Each camera of an inspection robot sits in a length of extruded aluminium housing. This part closes the rear end.

1. Housing end: 76 x 108 mm, with corners of 12 mm radius. Four M3 threads, 9 mm deep, lie at ±31 and ±47 mm from its middle.
2. A rubber gasket, 5 mm wide and 0.8 mm thick when pressed, lies between, and must be pressed evenly all round.
3. The outside must be smooth, with nothing standing proud, and match the housing's outline.
4. It is taken off to reach the camera's plugs.
5. Surroundings: indoors, dust and dripping water.
6. Quantity: 240 a year.

Screws that don't stand proud have to be countersunk, and that sets the thickness. The cone for an M3 countersunk head is about 1.7 mm deep. In 3.04 mm sheet more than 1 mm of metal remains under it; in 1.5 mm sheet the cone would go right through.

Between screws 94 mm apart, the same thickness isn't stiff enough to press a gasket of solid rubber evenly. Such a gasket would be 1 mm thick before it is pressed. Squeezed by 0.2 mm on the housing's 2.5 mm wall, even a soft rubber (2 MPa) pushes back with 1 N per mm of edge. Half the plate's width would bow by 0.16 mm under that, so midway the gasket would get only about half of its squeeze, and less if the rubber is harder. So the gasket's designer is asked for soft closed-cell EPDM foam, 1.5 mm thick and pressed to the same 0.8 mm. At about 0.1 MPa, on walls of up to 4 mm, it bows the plate by less than 0.1 mm, out of a squeeze of 0.7 mm. Foam this soft doesn't stop a screw, so the four are turned in evenly, only until the gap is 0.8 mm: about 1.4 turns after the plate touches the foam. Medium threadlocker keeps them there.

The plate is 5052 aluminium, laser-cut to the housing's 76 x 108 mm outline with its 12 mm corners. It is flat, with no lip, as the screws place it. The holes are drilled and countersunk in a jig, because the laser can't cut the cones. At the rounded corners about 1.6 mm of metal is left between a screw's head and the edge.

The part in CadQuery (millimetres):

```python
"""Pod back."""

import cadquery as cq

CLEAR = {2: 2.4, 3: 3.4, 4: 4.5, 5: 5.5, 6: 6.6, 8: 9}  # clearance holes
POD_W = 76
POD_H = 108
POD_R = 12
POD_PORTS = [(y, z) for y in (-31, 31) for z in (-47, 47)]
POD_CAP_T = 3.04  # stiff enough for a gasket of soft foam, but not of solid rubber


def countersunk(points, size):
    """A hole for an ISO 10642 screw."""
    return points.cskHole(CLEAR[size], 2 * 1.12 * size, 90)


back = (
    cq.Workplane("XY")
    .box(POD_W, POD_H, POD_CAP_T, centered=(True, True, False))
    .edges("|Z")
    .fillet(POD_R)
)
back = countersunk(back.faces(">Z").workplane(origin=(0, 0, POD_CAP_T)).pushPoints(POD_PORTS), 3)

result = back
```
